The wiring box of a pump motor has a flat steel lid that electricians take off and put back. Design the seal under it, to keep damp and dust from the connections.

- Box rim: flat, 74 × 102 mm outside with 6.5 mm corners, and 65.4 × 93.4 mm inside.
- Screw posts fill the rim's inner corners, level with the rim and rounded to 3.5 mm about each screw. On them stand four round collars, 6.5 mm across and 1 mm high, at 58 × 86 mm, centred on the box. The lid's screws pass through them.
- The lid has the rim's outline and must come to rest on the collars, so the closed gap is 1 mm.
- The seal must stay in place while the lid is off, and leave the middle open for work on the wires. The box sits on the motor's side, so its rim stands upright.
- Quantity: 2,000 a year, one per pump.

With the lid resting on metal collars, the gap is always 1 mm however hard the screws are turned. A closed-cell neoprene sponge of 1.5 mm is squeezed by a third there. It seals under light screws, and its closed cells do not draw in damp.

The outline follows the rim, 74 × 102 mm with 6.5 mm corners, so nothing stands out past the lid. The opening is 62 × 89 mm. That makes the band 6 mm wide on the long sides and 6.5 mm on the short ones, against a rim of 4.3 mm, so the rim is covered over its full width.

The opening's corners have a 22 mm radius. They swing inside the screws and leave 3.4 mm of sponge between each hole and the opening; with square corners the opening would cut into the holes. The four holes are 6.5 mm, the size of the collars, which centre the gasket and keep it from sliding. The collars are smooth and only 1 mm high, so they alone don't keep it on the upright rim when the lid or a wire pulls at it. So the sponge is ordered with a self-adhesive back, and stuck to the box's clean, dry rim. The face toward the lid is plain, so the lid comes off without it.

It is a flat shape, so a steel-rule die cuts outline, opening and holes in one stroke.

The part in build123d (millimetres):

```python
"""Lid gasket."""

from build123d import *

BOX_SIZE = (71, 99)
BOX_CORNER = 5
FLARE = 1.5
LID_SIZE, LID_CORNER = [side + 2 * FLARE for side in BOX_SIZE], BOX_CORNER + FLARE
LID_SCREWS = (58, 86)
LID_GASKET_T = 1.5  # neoprene sponge; its face at z = 0 is self-adhesive and sticks to the box's rim
LID_OPENING = (62, 89, 22)
COLLAR_D = 6.5

with BuildPart() as gasket:
    with BuildSketch():
        RectangleRounded(*LID_SIZE, LID_CORNER)
        RectangleRounded(*LID_OPENING, mode=Mode.SUBTRACT)
        with GridLocations(*LID_SCREWS, 2, 2):
            Circle(COLLAR_D / 2, mode=Mode.SUBTRACT)
    extrude(amount=LID_GASKET_T)

result = gasket.part
```
